- Hollow link of a passive linkage that leads cables from a robot's shoulder toward its wrist. Left and right arm each need one: 40 a year.
- Datum: the shoulder pivot's axis, and the link's inner face there.
- Pivot: a 50 mm hollow pin with two taper roller bearings, 50 × 72 × 15, 3 apart, starting at the inner face. An 11 high nut follows.
- Far end, 500 away: a crank bolts on, its face 87 inboard of the datum face. It has a locating bore 124 × 5 deep, eight M8 threads on an 82 circle (a set of four for each arm, as it stands 10° out of line with the link) and a 54 cable hole.
- Inside run two lines of 8 and 6 mm, with plugs of 13. They must be reachable.
- Load: about 600 N of own weight, spread over 850 between pivots.
- Cleanroom: the lines must be enclosed. An exhaust draws air inward through the link.

600 × 0.85 / 8 = 64 N m on a box 112 high gives about 1 MPa, so strength doesn't size this link. Room for the lines and a wall that pours well do. A hollow body with closed sides and a stepped boss suits sand casting round one core, in ductile iron with walls of about 8 along the body, and 6 in the roof over the lines on both sides of the window. It is symmetric, so one pattern serves both arms.

At the shoulder, two 71.96 seats grip the bearings' cups, with a 3 mm land between them. Outside the nut a 104 mouth lets the lines turn out of the pin, and a cap closes it.

At the far end a hollow boss, 196 across, reaches 86 inboard, 1 short of the crank's face. Its spigot, 6 long, enters the crank's bore and bears on the bore's floor, and a 54 hole passes the lines. The four M8 screws are driven through that end's 104 mouth, which clears their heads. A covered window in the outer face gives access to the lines and supports the core halfway. Two 8 mm holes in the floor beneath it hold the casting for machining, and stay open because the exhaust draws air in through them.

The part in build123d (millimetres):

```python
"""Rear link."""

import math
from functools import cache
from typing import NamedTuple
from build123d import *

UP = (Align.CENTER, Align.CENTER, Align.MIN)
CUT = Mode.SUBTRACT
ORIGIN = [(0, 0)]
DRAFT = 1.5
CORE_BLEND = 5
LEAD_IN = 0.8
SCREWS = {3: (0.5, 2.5, 3.4, 6.5, 5.5, 2.5), 4: (0.7, 3.3, 4.5, 8, 7, 3), 5: (0.8, 4.2, 5.5, 10, 8.5, 4),
          6: (1, 5, 6.6, 11, 10, 5), 8: (1.25, 6.8, 9, 15, 13, 6), 10: (1.5, 8.5, 11, 18, 16, 8),
          12: (1.75, 10.2, 13.5, 20, 18, 10), 16: (2, 14, 17.5, 26, 24, 14), 20: (2.5, 17.5, 22, 33, 30, 17)}


class Holes(NamedTuple):
    """Like holes that start on one face, whose normal points out of the metal."""
    on: Plane
    at: list
    d: float
    depth: float
    kind: str = "drilled"  # or "tapped", "reamed"
    through: bool = True
    sink: tuple = (0, 0)  # counterbore: diameter, depth
    pitch: float = 0

    @property
    def drill(self):
        if self.kind != "tapped":
            return self.d
        return SCREWS[self.d][1] if self.pitch == SCREWS[self.d][0] else self.d - self.pitch

    @property
    def drill_depth(self):
        return self.depth + (3 * self.pitch if self.kind == "tapped" and not self.through else 0)


class Seat(NamedTuple):
    """A bored seat or recess, square to Z."""
    x: float
    d: float
    z0: float
    z1: float
    lead: int = 0  # a lead-in at z0 (-1) or at z1 (1)

    @property
    def mouth(self):
        return self.z1 if self.lead > 0 else self.z0


def sin(angle):
    return math.sin(math.radians(angle))


def cos(angle):
    return math.cos(math.radians(angle))


def tan(angle):
    return math.tan(math.radians(angle))


def top(z):
    return Plane.XY.offset(z)


def ring(circle, count, start=0.0, x=0.0):
    return [(x + circle / 2 * cos(start + 360 * k / count), circle / 2 * sin(start + 360 * k / count)) for k in range(count)]


def grid(xs, ys):
    return [(x, y) for x in xs for y in ys]


def both(*values):
    return [sign * value for value in values for sign in (-1, 1)]


def tapped(on, at, size, depth, through=False, pitch=0):
    return Holes(on, at, size, depth, "tapped", through, pitch=pitch or SCREWS[size][0])


def clear(on, at, size, depth, sink=0):
    return Holes(on, at, SCREWS[size][2], depth, sink=(SCREWS[size][3], sink) if sink else (0, 0))


def tooling(z1, z0, at):
    """Holes by which a large piece is screwed to the machine's table. In use the exhaust draws air in through them."""
    return Holes(top(z1), at, 8, z1 - z0)


def disc(d, z0, z1, at=ORIGIN, mode=Mode.ADD):
    with Locations(*[(x, y, z0) for x, y in at]):
        Cylinder(d / 2, z1 - z0, align=UP, mode=mode)


def block(x0, x1, y0, y1, z0, z1, mode=Mode.ADD):
    with Locations(((x0 + x1) / 2, (y0 + y1) / 2, z0)):
        Box(abs(x1 - x0), abs(y1 - y0), z1 - z0, align=UP, mode=mode)


def drill(*patterns):
    for holes in patterns:
        steps = [(holes.d, holes.depth), holes.sink, (holes.drill, holes.drill_depth if holes.drill_depth > holes.depth else 0)]
        for d, depth in steps:
            if depth:
                with Locations(*[holes.on.location * Pos(x, y, -depth) for x, y in holes.at]):
                    Cylinder(d / 2, depth + 0.5, align=UP, mode=CUT)


def bore(*seats):
    for seat in seats:
        disc(seat.d, seat.z0, seat.z1, [(seat.x, 0)], CUT)
        if seat.lead:
            with Locations(Plane((seat.x, 0, seat.mouth), (1, 0, 0), (0, 0, -seat.lead))):
                Cone(seat.d / 2 + LEAD_IN, seat.d / 2, LEAD_IN, align=UP, mode=CUT)


def rounded(width, height, radius):
    with BuildSketch() as sketch:
        RectangleRounded(width, height, radius)
    return sketch.sketch


def round_plate(d):
    with BuildSketch() as sketch:
        Circle(d / 2)
    return sketch.sketch


def drafted(outline, z0, z1, mode=Mode.ADD):
    """A cast body from z0 to z1 that narrows on its way. outline(inset) gives its section."""
    inset = abs(z1 - z0) * tan(DRAFT)
    loft([top(z0) * outline(0).face(), top(z1) * outline(inset).face()], ruled=True, mode=mode)


def cushion(outline, z0, z1, radius, x=0.0):
    """A part of a core, rounded so that it leaves fillets in the casting."""
    with BuildPart() as body:
        extrude(Pos(x, 0, z0) * outline, z1 - z0, dir=(0, 0, 1))
        fillet(body.edges().filter_by(Plane.XY), radius)
    return body.part


REAR_LINK = 500
WIDE_PLAY = 0.2
CUP_TIGHT = 0.04
CRANK_X = 1393  # the rear crank's outer face
REAR_LINK_X = 1480
PIVOT_OD = 72
PIVOT_WIDTH = 15
PIVOT_LAND = 3
PIVOT_STACK = 2 * PIVOT_WIDTH + PIVOT_LAND


class Link(NamedTuple):
    """A hollow cast link with a boss at each end, and a window in its outer face."""
    length: float
    radii: tuple
    half: float
    thickness: float
    window: tuple = ()  # from, to


REAR = Link(REAR_LINK, (112, 102), 56, 58, (170, 340))
LINK_WALL, LINK_BLEND, LINK_EDGE, LINK_STEP, LINK_MOUTH, TUNNEL_HALF = 8, 50, 5, 2, 104, 27
WINDOW_HALF = 39
WINDOW_DEPTH = 13
WINDOW_LEDGE = 17
WINDOW_CORNER = 12
CAP_D = 134
CAP_BOLTS = ring(119, 4, 45)
OFFSET = REAR_LINK_X - CRANK_X  # the rear link's hollow boss reaches across to the crank
OFFSET_D, OFFSET_ROOM, OFFSET_FLOOR, OFFSET_PILOT, OFFSET_CIRCLE, CABLE_HOLE = 196, 160, 18, 124, 82, 54
OFFSET_HOLES = clear(top(OFFSET_FLOOR - OFFSET), [(REAR_LINK + x, y) for x, y in ring(OFFSET_CIRCLE, 4, 45)], 8, OFFSET_FLOOR + 5, 2)
CRANK_FLOOR = 24
LINK_FLOOR = LINK_STEP + LINK_WALL


def pivot_seats(x):
    """Inner bearing's seat, the land between the two, outer bearing's seat."""
    return [Seat(x, PIVOT_OD - CUP_TIGHT, 0, PIVOT_WIDTH, -1), Seat(x, PIVOT_OD - 7, PIVOT_WIDTH, PIVOT_WIDTH + PIVOT_LAND),
            Seat(x, PIVOT_OD - CUP_TIGHT, PIVOT_WIDTH + PIVOT_LAND, PIVOT_STACK, 1)]


def link_tooling(link):
    """Through the floor under the window, or through both walls of a link without one."""
    a, b = link.window or (link.radii[0], link.length - link.radii[1])
    return tooling(LINK_STEP + LINK_WALL if link.window else link.thickness, 0, grid((a + 36, b - 36), [0]))


def cap_threads(link):
    return tapped(top(link.thickness), [(x + u, v) for x in (0, link.length) for u, v in CAP_BOLTS], 5, 12)


def window_screws(link):
    a, b = link.window[0] + 14, link.window[1] - 14
    count = 2 + int((b - a) / 200)
    return grid([a + (b - a) * k / (count - 1) for k in range(count)], both(WINDOW_HALF - 8.5))


def window_threads(link):
    return tapped(top(link.thickness - WINDOW_DEPTH), window_screws(link), 5, 12)


def link_outline(link, inset):
    with BuildSketch() as outline:
        with Locations((link.length / 2, 0)):
            Rectangle(link.length, 2 * (link.half - inset))
        for x, radius in zip((0, link.length), link.radii):
            with Locations((x, 0)):
                Circle(radius - inset)
        fillet([v for v in outline.vertices() if abs(abs(v.Y) - link.half + inset) < 0.01], LINK_BLEND + inset)
    return outline.sketch


def window_outline(link, inset=0.0):
    with BuildSketch() as outline:
        with Locations((sum(link.window) / 2, 0)):
            RectangleRounded(link.window[1] - link.window[0] - 2 * inset, 2 * (WINDOW_HALF - inset), max(WINDOW_CORNER - inset, 5))
    return outline.sketch


def link_skin(link, stock=0.0):
    """The link's outside, with a raised land on each face of each boss; stock lies on these lands."""
    with BuildPart() as skin:
        drafted(lambda inset: link_outline(link, inset), LINK_STEP, link.thickness - LINK_STEP)
        fillet(skin.faces().sort_by(Axis.Z)[-1].edges(), LINK_EDGE)
        for x in (0, link.length):
            drafted(lambda inset: Pos(x, 0) * round_plate(CAP_D + 8 - 2 * inset), link.thickness - LINK_STEP, link.thickness + stock)
            drafted(lambda inset: Pos(x, 0) * round_plate(CAP_D + 8 - 2 * inset), LINK_STEP, -stock)
    return skin.part


def link_core(link, floors, reach=1.0):
    """The cables' way from the room under one cap to that under the other; floors are the two rooms' heights."""
    low, high = LINK_FLOOR, link.thickness - LINK_WALL
    with BuildPart() as core:
        block(PIVOT_OD / 2 + 9, link.length - PIVOT_OD / 2 - 9, *both(TUNNEL_HALF), CRANK_FLOOR, high)
        add(cushion(rounded(link.length - CAP_D - 2 * LINK_WALL - 2, 2 * (link.half - LINK_WALL - 1), 20), low, high - LINK_STEP, CORE_BLEND, link.length / 2))
        if link.window:  # metal round the window, for its cover's seat and screws
            extrude(top(high - WINDOW_DEPTH) * window_outline(link, -LINK_WALL), WINDOW_DEPTH, mode=CUT)
            disc(18, low, high, window_screws(link), CUT)
            extrude(top(low + 1) * window_outline(link, WINDOW_LEDGE), link.thickness - low + reach - 1)
        for x, floor in zip((0, link.length), floors):
            disc(LINK_MOUTH, floor, link.thickness + reach, [(x, 0)])
    return core.part


def window_seat(link):
    extrude(top(link.thickness - WINDOW_DEPTH) * window_outline(link), WINDOW_DEPTH, mode=CUT)
    drill(window_threads(link))


def rear_link_skin(stock=0.0):
    """With stock, the hollow boss is long enough for its pilot."""
    with BuildPart() as skin:
        add(link_skin(REAR, stock))
        drafted(lambda inset: Pos(REAR_LINK, 0) * round_plate(OFFSET_D - 2 * inset), LINK_STEP, -OFFSET - 5 - stock if stock else 1 - OFFSET)
    return skin.part


def rear_link_core(reach=1.0):
    with BuildPart() as core:
        add(link_core(REAR, (PIVOT_STACK, PIVOT_STACK), reach))
        add(cushion(round_plate(OFFSET_ROOM), OFFSET_FLOOR - OFFSET, CRANK_FLOOR + 8, CORE_BLEND, REAR_LINK))
        disc(LINK_MOUTH, CRANK_FLOOR, PIVOT_STACK + 1, [(REAR_LINK, 0)])
        block(REAR_LINK - OFFSET_D / 2, REAR_LINK - LINK_MOUTH / 2, *both(REAR.half - LINK_WALL - 1), LINK_STEP + LINK_WALL, CRANK_FLOOR + 8)
    return core.part


@cache
def make_rear_link():
    with BuildPart() as link:
        add(rear_link_skin())
        disc(OFFSET_PILOT - WIDE_PLAY, -OFFSET - 5, -OFFSET + 1, [(REAR_LINK, 0)])  # enters the crank
        add(rear_link_core(), mode=CUT)
        bore(*pivot_seats(0), Seat(REAR_LINK, CABLE_HOLE, -OFFSET - 5, OFFSET_FLOOR - OFFSET))
        window_seat(REAR)
        drill(cap_threads(REAR), OFFSET_HOLES, link_tooling(REAR))
    return link.part


result = make_rear_link()
```
